- This link carries a robot hand's little finger and swings it 40° to cup the palm.
- Datum: middle of its pivot axis; all places lie in the palm's plane. The palm holds two bushes with flange faces 6.5 mm to either side; an 8 x 24 mm pin joins them to this link.
- The finger's knuckle is 47.4 mm out from the axis and 33.1 mm along it. The finger points 25° outward from the axis, turned 4° about its length.
- The finger's yoke sits 11.5 mm short of its knuckle. Its tang, 5 mm wide and 10 long, lies behind the link, 2.5 mm off the plane, with M2.5 screws 2.7 and 7.6 mm below the seat. Its key, 5 mm wide and 0.8 high, hooks over the link's front, 2.6 mm off the plane.
- Two 1 mm tendons swing the link, at mid-axis, on a 7.5 mm pitch radius: 3.5 N m at peak. They end on it.
- The palm's skin buttons on with a 2.6 mm stud, 16.8 mm out and 0.7 mm back.
- Fingertip load: 35 N square to the palm, 74 mm beyond the knuckle. Wet.

Hub, pulley, arm and finger seat make one awkward shape, and there is room for aluminium sections, so it is die-cast in A380. Two slides core the hub, which is then reamed for the pin to be pressed in.

The hub is 12.9 mm long, which leaves 0.1 mm between the flanges. The pulley's rim, 15.8 mm across, is part of it, and the tendons are hitched through a 2.6 mm hole in the arm, 10.5 mm from the axis. The eyes of two tendons are four strands and need 2.4 mm; a 1.2 mm hole would pass only one strand. The hole's edges are rounded to a radius of 0.6 mm, to spare the strands that bend over them. About 7.5 mm of arm stays beside it, where the fingertip's bend and twist together make at most about 140 MPa, still under yield.

The arm is 5.4 mm thick and is widest where the stud's hole weakens it. There the fingertip's 35 N bends it on a lever of 90 mm. With about 9 mm of metal left beside the hole that gives about 70 MPa, plus some twist; the alloy yields at about 160. The hole tapers from 3.4 to 2.6 mm, so the barb slips in from the palm and catches behind.

Below the seat the stem is deepened to 4.5 mm toward the palm, to give the two screws enough thread. Just under that it is only 5 mm thick, and the fingertip bends it on a lever of 96 mm: about 107 MPa, more than at the stud's hole, but still two thirds of yield.

The seat itself lies along the die's pull, and without draft it would drag in the die. So it is cast 0.3 mm proud with 2° of draft, then milled flat to the drawn size.

The part in FreeCAD (millimetres):

```python
"""Little metacarpal."""

import math
import FreeCAD as App
import Part
from FreeCAD import Vector

DIE_DRAFT = 2  # degrees: in casting dies
LEAD_IN = 0.3  # chamfer at the mouth of every reamed bore
PRESS = 0.02
LITTLE_X, LITTLE_Z, LITTLE_YAW = 51, 72, -4
CUP, CUP_LEAN = (22, 0, 22), -25  # the palm's oblique axis
TENDON = 1
BASE_BEARING_BORE = 8
HITCH, HITCH_MOUTH = 2.6, (0.6, 80)  # hole for the eyes of two tendons, four strands; radius of its edges, and the angle through which they turn
ARM = {"base": 7.5}  # pitch radii of the pulleys
FOOT_SEAT = -11.5
BEAM_DEEP = 2.5
KEY_HIGH = 0.8
TANG_HALF = 2.5
TANG_LONG = 10
TANG_SCREWS = (2.7, 7.6)
STEM_FRONT = 4.5
STUD_D = 2.6
BASE_LUG = 15.8  # across the pulleys and bearing lugs of thumb base and palm axis
CUP_HUB_HALF, CUP_HUB_D = 6.5, 12.6
CUP_ARM = [(27, 19.5), (42.5, 25), (54.5, 48.5), (54.5, 50.2), (44.7, 50.2), (34, 34), (22, 26.5)]
CUP_HEAD = [(-4.8, -0.34), (-3.4, -2.5), (3.4, -2.5), (4.8, 0.34), (3.4, 2.5), (-3.4, 2.5)]
CUP_EYE, CUP_STUD = (10.5, 0), (37.5, 28.5, 2.7)


def tan(degrees):
    return math.tan(math.radians(degrees))


def polar(r, degrees):
    return r * math.cos(math.radians(degrees)), r * math.sin(math.radians(degrees))


def placed(shape, frame):
    return shape.transformed(frame.toMatrix())


def spun(profile):
    """A profile of (radius, height) revolved about Z."""
    points = [Vector(0, r, z) for r, z in profile]
    face = Part.Face(Part.makePolygon(points + points[:1]))
    return face.revolve(Vector(0, 0, 0), Vector(0, 0, 1), 360)


def turned(half):
    """A profile that is the same on both sides of the origin."""
    return spun([(r, -z) for r, z in half[::-1]] + half)


def groove(rim, pitch, at, cord):
    """Profile points of a tendon's groove."""
    return [(rim, at - 0.7 * cord), (pitch - cord / 2, at - 0.4 * cord), (pitch - cord / 2, at + 0.4 * cord), (rim, at + 0.7 * cord)]


def rounded(outline, y, radius, inset):
    """A counterclockwise outline of (x, z) with rounded corners, moved inward by the inset."""
    arcs = []
    for i, corner in enumerate(outline):
        before, p, after = (Vector(x, y, z) for x, z in (outline[i - 1], corner, outline[(i + 1) % len(outline)]))
        u, v = (p - before).normalize(), (after - p).normalize()
        side = 1 if u.x * v.z - u.z * v.x > 0 else -1  # -1 at a hollow corner
        m, n = Vector(-u.z, 0, u.x), Vector(-v.z, 0, v.x)  # inward normals
        centre = p + (m + n) * (side * radius / (1 + m.dot(n)))
        reach = side * radius - inset
        arcs.append([centre - d * reach for d in (m, (m + n).normalize(), n)])
    edges = []
    for arc, following in zip(arcs, arcs[1:] + arcs[:1]):
        edges.append(Part.Arc(*arc).toShape())
        edges.append(Part.LineSegment(arc[-1], following[0]).toShape())
    return Part.Wire(edges)


def prism(outline, levels, radius, draft):
    """An outline with rounded corners, drafted away from the parting at y = 0."""
    return Part.makeLoft([rounded(outline, y, radius, abs(y) * tan(draft)) for y in levels], True, True)


def oblong(half, start, end, middle=0.0):
    return [(middle - half, start), (middle + half, start), (middle + half, end), (middle - half, end)]


def guide_tool(d, depth, mouth):
    """Both mouths are rounded, so that the tendon bends over no edge."""
    radius, turn = mouth
    near = [Vector(0, d / 2 + radius - c, polar(radius, turn)[1] - s) for c, s in (polar(radius, t) for t in (turn, turn / 2, 0))]
    far, rim = [Vector(0, p.y, depth - p.z) for p in near[::-1]], near[0].y
    ends = Part.makePolygon([far[-1], Vector(0, rim, depth + 0.3), Vector(0, 0, depth + 0.3),
                             Vector(0, 0, -0.3), Vector(0, rim, -0.3), near[0]])
    wire = Part.Wire(ends.Edges + [
        Part.Arc(*near).toShape(),
        Part.LineSegment(near[-1], far[0]).toShape(),
        Part.Arc(*far).toShape(),
    ])
    return Part.Face(wire).revolve(Vector(0, 0, 0), Vector(0, 0, 1), 360)


def core_tool(d, half):
    """A reamed bore through a hub, with a lead-in at both mouths."""
    r = (d - PRESS) / 2
    return turned([(r, half - LEAD_IN), (r + LEAD_IN + 0.2, half + 0.2), (0, half + 0.2)])


CUP_AXIS = App.Placement(Vector(*CUP), App.Rotation(Vector(0, 1, 0), CUP_LEAN))


def stud_hole(x, z, deep):
    r = STUD_D / 2
    return Part.makeCone(r + 2 * deep * tan(2 * DIE_DRAFT), r, 2 * deep, Vector(x, -deep, z), Vector(0, 1, 0))


def seat_bores(front):
    return [Part.makeCylinder(1.25, BEAM_DEEP + front + 0.5, Vector(0, BEAM_DEEP + 0.3, FOOT_SEAT - drop), Vector(0, -1, 0))
            for drop in TANG_SCREWS]


def stem_boss():
    """It deepens a cast stem toward the palm, for the screws' threads."""
    return prism(oblong(TANG_HALF + 0.1, FOOT_SEAT - TANG_LONG + 0.1, FOOT_SEAT - KEY_HIGH), (0, -STEM_FRONT), 1, DIE_DRAFT)


def little_metacarpal():
    """In the frame of its own axis."""
    here = CUP_AXIS.inverse()
    r, end, rim = CUP_HUB_D / 2, CUP_HUB_HALF - 0.05, BASE_LUG / 2
    half = [*groove(rim, ARM["base"], 0, TENDON)[2:], (rim, 1.5), (r, 1.8), (r, end - 0.07), (BASE_BEARING_BORE / 2, end), (0, end)]
    knuckle = here * App.Placement(Vector(LITTLE_X, 0, LITTLE_Z), App.Rotation())
    head = knuckle * App.Placement(Vector(0, 0, 0), App.Rotation(Vector(0, 0, 1), LITTLE_YAW))

    hub = turned(half)
    deep = CUP_STUD[2]
    arm = placed(prism(CUP_ARM, (-deep, 0, deep), 1, DIE_DRAFT), here)
    # the seat is drawn as milled; it is cast 0.3 proud, with draft
    points = [Vector(x, y, FOOT_SEAT) for x, y in CUP_HEAD]
    seat = Part.Face(Part.makePolygon(points + points[:1])).extrude(Vector(0, 0, -TANG_LONG - 1))
    link = hub.fuse(arm).fuse(placed(seat, head)).fuse(placed(stem_boss(), knuckle)).removeSplitter()

    eye = App.Placement(Vector(CUP_EYE[0], deep, CUP_EYE[1]), App.Rotation(Vector(1, 0, 0), 90))
    tools = [
        placed(stud_hole(*CUP_STUD), here),
        core_tool(BASE_BEARING_BORE, CUP_HUB_HALF),
        *[placed(bore, head) for bore in seat_bores(STEM_FRONT + 0.2)],
        placed(guide_tool(HITCH, 2 * deep, HITCH_MOUTH), eye),
    ]
    for tool in tools:
        link = link.cut(tool)
    return link


result = little_metacarpal()
Part.show(result)
```
